A lid turns on a fixed 2.9 mm rod and must not slide along it. On each side, two lugs of the lid straddle a stop that is locked to the rod; that stop is your part. Measured from the middle of the hinge, the lug faces lie at 60.0 and 75.5 mm.

A torsion spring shares the space. Its coil, 8.1 mm inside, runs round your part from 60.6 to 69.2 mm and must stay free to wind.

At assembly the part waits loose inside the coil while the rod, with a 1 mm tip, is pushed through blind from the side. Only then is it locked, with a tool from behind. If the unit is stood on its side, the 1.6 kg lid hangs on the hinge with 16 N along the rod. The lid is wiped with 70% ethanol. 3,000 a year, two per unit.

This is a stop ring that has to be threaded blind, so the bore's mouth matters as much as its length. I turn it from 6 mm bar in stainless 303, which cuts and taps easily and stands ethanol.

- Length 14.7 mm: this leaves 0.4 mm at each lug, so the lid turns freely but hardly shifts.
- Outside 6 mm: the coil clears it by 1.05 mm all round.
- Bore 3.0 mm, with a 0.8 mm chamfer at both ends. Loose in the coil, the collar can sit 1.05 mm off centre. A plain bore would catch the rod's 1 mm tip only up to 1.0 mm off; the chamfer makes that 1.8 mm.
- One M3 cross thread for a set screw, 11.6 mm from the inner end. There it clears the coil by 1.3 mm and faces the rear for the key. The 1.5 mm wall gives it three turns of thread, enough for a screw that only has to hold 16 N by friction.

The model, in build123d:

```python
"""Collar. Its inner end lies at z = 0, 60.4 mm from the middle of the hinge; z points outward, x to the rear."""

from math import radians, tan
from build123d import *

ROD_D = 3
COLLAR_X, COLLAR_D, COLLAR_L, SET_X, COLLAR_LEAD = 60.4, 6, 14.7, 72, 0.8
CUT = Mode.SUBTRACT
UP = (Align.CENTER, Align.CENTER, Align.MIN)


def slope(angle):
    return tan(radians(angle))


def pins(places, z, d, draft=0, mode=Mode.ADD):
    """Round bosses or holes from z[0] to z[1]; they narrow that way by their draft."""
    h = abs(z[1] - z[0])
    with Locations([Location((*at, z[0]), (180 * (z[1] < z[0]), 0, 0)) for at in places]):
        Cone(d / 2, d / 2 - h * slope(draft), h, align=UP, mode=mode) if draft else Cylinder(d / 2, h, align=UP, mode=mode)


def cross(places, x, d, mode=CUT):
    """Holes or pins along x, at places (y, z)."""
    with Locations([(sum(x) / 2, *at) for at in places]):
        Cylinder(d / 2, abs(x[1] - x[0]), rotation=(0, 90, 0), mode=mode)


with BuildPart() as collar:
    pins([(0, 0)], (0, COLLAR_L), COLLAR_D)
    chamfer(collar.edges().filter_by(GeomType.CIRCLE), 0.3)
    pins([(0, 0)], (0, COLLAR_L), ROD_D, mode=CUT)
    chamfer(collar.edges().filter_by(GeomType.CIRCLE).sort_by(SortBy.RADIUS)[:2], COLLAR_LEAD)
    cross([(0, SET_X - COLLAR_X)], (0, COLLAR_D), 3)

result = collar.part
```
